The encoder room at the back of a servo motor must keep out water jets and oil mist (IP55), and this part seals its plastic cover to a flat aluminium face. Datum: shaft axis, y up. The room's edge is symmetrical about y; its right half runs through (8, 36.5), (8, 25.4), (26, 7.4), (26, −7.4) and (7.4, −26), with corners of 2 mm radius and 5 mm at the second, hollow one. Round this edge the cover has a recess 3.2 mm wide and 0.8 deep, open towards the room. Four M3 screws outside it pull the cover down until it meets the metal. The metal face also has four counterbores of 6 mm diameter, for the motor's tie screws, at (15.5, 26), (26, −15.5), (−15.5, −26) and (−26, 15.5). The joint is opened now and then for service. 60,000 motors are made a year.

The cover stops on metal, so the recess and the sheet's thickness set the squeeze, whatever the screws' torque. A sheet 1 mm thick is pressed to 0.8, a fifth. Common sheet may be 0.2 mm thinner and would not be squeezed at all, so it must be ordered to 1 ± 0.1 mm: 0.9 is then pressed by 11% and 1.1 by 27%. Nitrile rubber stands oil.

All edges are square to the sheet, so a steel-rule die cuts the ring in one stroke and no mould is needed. Moulding a round-section ring would need a tool, and a groove closed on both sides.

The ring is 3 mm wide all round and follows the room's edge, with 0.2 mm to spare at the recess's outer wall. The tie screws' counterbores reach 0.26 mm under its outer edge, which leaves 2.7 mm to seal there. Pressed, its 3.0 mm² of section no longer fit in 3.2 × 0.8 = 2.56 mm². The rest bulges into the room, where the recess is open, and does not hold the cover up. The outline with its single hump also shows which way round the ring lies.

CAD program (FreeCAD, mm):

```python
"""Cover gasket. Drawn unsqueezed: the cover's recess presses it by a fifth."""

import math
import FreeCAD as App
import Part
from FreeCAD import Vector

GASKET_T = 1
ROOM_FLAT = 26
ROOM_DIAGONAL = 23.6
HUMP_HALF = 8
HUMP_TOP = 36.5
HOOD_CORNER_R = 2
HOOD_RIM = 4
GASKET_W = 3


def outline(corners):
    """A face through corners (x, y, radius)."""
    points = [Vector(x, y, 0) for x, y, radius in corners]
    arcs = []
    for i, (x, y, radius) in enumerate(corners):
        point = points[i]
        back = (points[i - 1] - point).normalize()
        ahead = (points[(i + 1) % len(points)] - point).normalize()
        inward = (back + ahead).normalize()
        half = back.getAngle(ahead) / 2
        length = radius / math.tan(half)
        middle = point + inward * (radius / math.sin(half) - radius)
        arcs.append(Part.Arc(point + back * length, middle, point + ahead * length).toShape())
    edges = []
    for arc, following in zip(arcs, arcs[1:] + arcs[:1]):
        start = arc.valueAt(arc.LastParameter)
        end = following.valueAt(following.FirstParameter)
        edges += [arc, Part.LineSegment(start, end).toShape()]
    return Part.Face(Part.Wire(edges))


def hood_corners(grow):
    """The room in the encoder cover, widened by grow."""
    flat, diagonal, hump = ROOM_FLAT + grow, (ROOM_DIAGONAL + grow) * math.sqrt(2), HUMP_HALF + grow
    r, hollow = HOOD_CORNER_R + grow, HOOD_RIM + 1 - grow
    right = [(hump, HUMP_TOP + grow, r), (hump, diagonal - hump, hollow), (flat, diagonal - flat, r), (flat, flat - diagonal, r), (diagonal - flat, -flat, r)]
    return right + [(-x, y, radius) for x, y, radius in reversed(right)]


outer = outline(hood_corners(GASKET_W)).extrude(Vector(0, 0, GASKET_T))
room = outline(hood_corners(0)).extrude(Vector(0, 0, GASKET_T))
gasket = outer.cut(room)

result = gasket
Part.show(result)
```
